Two equal halves form the clevis that holds the foot of a boom-lifting actuator on a glazing trolley; design one of them. It stands on the flat top of a steel tube 60 mm wide, whose corners are rounded to a radius of 7 mm, and carries a 25 mm pin whose axis is 75 mm above that top. The actuator's bearing ring is 40 mm wide and sits between the halves with 1 mm of play each side. Each half takes 17 kN, pushing down and up to 15 degrees rearward, while the actuator rocks slowly about the pin. With two in each trolley, 200 are needed a year for outdoor use.

Since the load only pushes down, the plate is a simple post with a round head. It is laser-cut from 10 mm S355. The pin presses on the hole with 17,000 / (25 x 10) = 68 MPa.

The post is 50 mm wide, and the tube's top is flat over 60 - 2 x 7 = 46 mm. So each edge of the post stands 2 mm out over the rounded corner, where the gap of 0.3 mm is filled by the weld. The head has a radius of 25 mm, so 12.5 mm of steel stays round the hole.

The foot is the highly stressed place. Leaning 15 degrees, the load has a rearward part of 4.4 kN, 75 mm up, which bends the plate with 330 N m. That is 79 MPa, and the downward part adds 33 MPa.

The 25 mm hole is reamed after welding, in line with its partner, because weld heat would pull two finished holes out of line.

The part in FreeCAD (millimetres):

```python
"""Foot lug. The origin is on the pin's axis, and Y points up the post: the tube's top is at y = -75. Z runs through the plate's thickness."""

import FreeCAD as App
import Part
from FreeCAD import Vector

RAIL = (40, 60, 5)
DECK = 220
LIFT_FOOT = (-720, 335)
FOOT_LUG_HEIGHT = LIFT_FOOT[1] - DECK - RAIL[0]
EYE_PIN_D = 25
LUG_T = 10

half = RAIL[1] / 2 - RAIL[2]
bottom_left = Vector(-half, -FOOT_LUG_HEIGHT, 0)
bottom_right = Vector(half, -FOOT_LUG_HEIGHT, 0)
right = Vector(half, 0, 0)
left = Vector(-half, 0, 0)
outline = Part.Wire([
    Part.LineSegment(bottom_left, bottom_right).toShape(),
    Part.LineSegment(bottom_right, right).toShape(),
    Part.Arc(right, Vector(0, half, 0), left).toShape(),
    Part.LineSegment(left, bottom_left).toShape(),
])
lug = Part.Face(outline).extrude(Vector(0, 0, LUG_T))
eye = Part.makeCylinder(EYE_PIN_D / 2, LUG_T)

result = lug.cut(eye)
Part.show(result)
```
